Please design the contact through which our floor robot takes its charge. It lies in the underside, in a recess 24 x 27 mm and 0.5 mm deep. Take the recess's centre as datum, with heights upward from the cover's outer face. The wall above the recess ends at 2.0 mm. Two slots go through it, 5.0 mm wide and 1.2 mm long, centred 12.1 mm ahead of and behind the datum.

The dock's sprung contact presses from below and lands within 7 mm of the centre in either direction. It carries 1.5 A at 20 V. Inside, the lead ends in a flag receptacle for a 4.8 x 0.5 tab to DIN 46244, which needs 7 mm of free length. Nothing may stand out below the cover. The floor is often damp from mopping. We need 400,000 a year.

The contact needs a wide face below and a standard tab above, and one strip of brass can be both. I stamp it in a progressive die and plate it with nickel against the damp.

The face is 19 x 22 mm, so a contact 7 mm off centre in both directions still lands on metal. The strip is 0.46 mm thick and stays 0.04 mm inside the recess. That is a little under the tab's nominal 0.5 mm, so the receptacle's grip is to be tested. Each end narrows to a 4.8 mm tab, bent up with a 0.5 mm inside radius through its slot. Its tip is 9.0 mm above the cover's outer face, which leaves the 7 mm free. A 1.4 mm hole, 3.5 mm from the tip, takes the receptacle's detent. A square tip, 4.8 mm wide and 0.46 mm thick, could catch on the receptacle's mouth. So each tip has the lead-in of a standard tab: its corners are cut back by 0.7 mm at 45 degrees, and its edges are coined by 0.1 mm on both faces. That leaves 3.4 x 0.26 mm to enter first.

Only one tab gets a lead. The second locates the other end, and makes the piece symmetric, so it cannot be fitted the wrong way round. Both are loose in their slots, so glue must hold the piece. It goes into the slots from inside, no higher than the wall, and keeps the damp out there too. None goes between the strip and the recess, where a film over 0.04 mm would push the face out below the cover. The face is backed while the receptacle is pushed on. At the hole, 1.5 A passes through 3.4 x 0.46 = 1.6 mm², about 1 A/mm².

The model, in build123d:

```python
"""Charging pad. x and y count from the recess's centre; z = 0 is the pad's lower face, 0.04 mm above the cover's outer face."""

from math import cos, radians, sin
from build123d import *

def toward(centre, radius, angle):
    return centre[0] + radius * cos(radians(angle)), centre[1] + radius * sin(radians(angle))


O = (0, 0)
DRAFT = 1.0
PAD_W = 19
PAD_L = 22
PAD_T = 0.46
PAD_TAB = 8
PAD_TAB_W = 4.8
PAD_FLAT, PAD_BEND, PAD_DETENT, PAD_DETENT_D = PAD_L / 2 + 0.7, 0.5, 3.5, 1.4  # DIN 46244 tab 4.8 x 0.5: 7 mm stand free, with the detent hole 3.5 from the tip
PAD_TIP_CUT, PAD_TIP_COIN = 0.7, 0.1  # lead-in of the tabs: corners cut back at 45 degrees, edges coined on both faces


def poly(*points, r=0):
    face = Face(Wire.make_polygon([(x, y, 0) for x, y in points]))
    face = face if face.normal_at().Z > 0 else -face
    return Sketch() + (face.fillet_2d(r, face.vertices()) if r else face)


def rect(x0, x1, y0, y1, r=0):
    return poly((x0, y0), (x1, y0), (x1, y1), (x0, y1), r=r)


def plate(centre, w, l, r=0):
    return rect(centre[0] - w / 2, centre[0] + w / 2, centre[1] - l / 2, centre[1] + l / 2, r)


def discs(d, *centres):
    return Sketch() + [Face(Wire.make_circle(d / 2)).moved(Location(c)) for c in centres or [O]]


def sector(centre, r0, r1, a0, a1):
    arc = lambda r, p, q: Edge.make_three_point_arc(*(toward(centre, r, a) for a in (p, (p + q) / 2, q)))
    side = lambda a, p, q: Edge.make_line(toward(centre, p, a), toward(centre, q, a))
    return Sketch() + Face(Wire([arc(r1, a0, a1), side(a1, r1, r0), arc(r0, a1, a0), side(a0, r0, r1)]))


def mirrored(sketch):
    return sketch + sketch.mirror(Plane.YZ)


def turned_to(sketch, centre, angle):
    return sketch.moved(Location(centre, angle))


def prism(sketch, z0, z1, draft=DRAFT, on=Plane.XY):
    """The sketch at height z0, drawn to z1; it narrows on the way by the draft."""
    way, solids = Vector(0, 0, 1 if z1 > z0 else -1), []
    for face in sketch.faces():
        solid = Solid.extrude(face.moved(Location((0, 0, z0))), (0, 0, z1 - z0))
        if draft:
            solid = solid.draft([f for f in solid.faces() if abs(f.normal_at().Z) < 0.5], Plane((0, 0, z0), z_dir=way), draft)
        solids.append(solid.moved(on.location))
    return solids[0] if len(solids) == 1 else Compound(solids)


def pad(sketch, z0, z1, draft=DRAFT, on=Plane.XY):
    add(prism(sketch, z0, z1, draft, on))


def pocket(sketch, z0, z1, draft=DRAFT, on=Plane.XY):
    add(prism(sketch, z0, z1, draft, on), mode=Mode.SUBTRACT)


def holes(d, centres, z0, z1, on=Plane.XY):
    pocket(discs(d, *centres), z0, z1, 0, on)


FRONT = Plane.XZ  # sketches in x and z; heights count toward the front
SIDE = Plane.YZ  # sketches in y and z; heights count along x


def bent_strip(flat, bend_r, angle, leg, t):
    """The edge of a strip on y = 0 whose two ends are bent toward +y."""
    centre, shapes = (flat, t + bend_r), Sketch()
    shapes += [rect(0, flat, 0, t), sector(centre, bend_r, bend_r + t, -90, angle - 90), turned_to(rect(0, leg, 0, t), toward(centre, bend_r + t, angle - 90), angle)]
    return mirrored(shapes)


with BuildPart() as contact:
    pad(plate(O, PAD_W, PAD_L, 3), 0, PAD_T, 0)
    pad(bent_strip(PAD_FLAT, PAD_BEND, 90, PAD_TAB, PAD_T), -PAD_TAB_W / 2, PAD_TAB_W / 2, 0, SIDE)
    holes(PAD_DETENT_D, [(0, PAD_T + PAD_BEND + PAD_TAB - PAD_DETENT)], -PAD_L, PAD_L, FRONT)
    chamfer(contact.edges().group_by(Axis.Z)[-1].filter_by(Axis.Y), PAD_TIP_CUT)
    tips = contact.edges().filter_by_position(Axis.Z, PAD_TAB, PAD_TAB + 1)
    chamfer(tips - tips.filter_by(Axis.Y), PAD_TIP_COIN)

result = contact.part
```
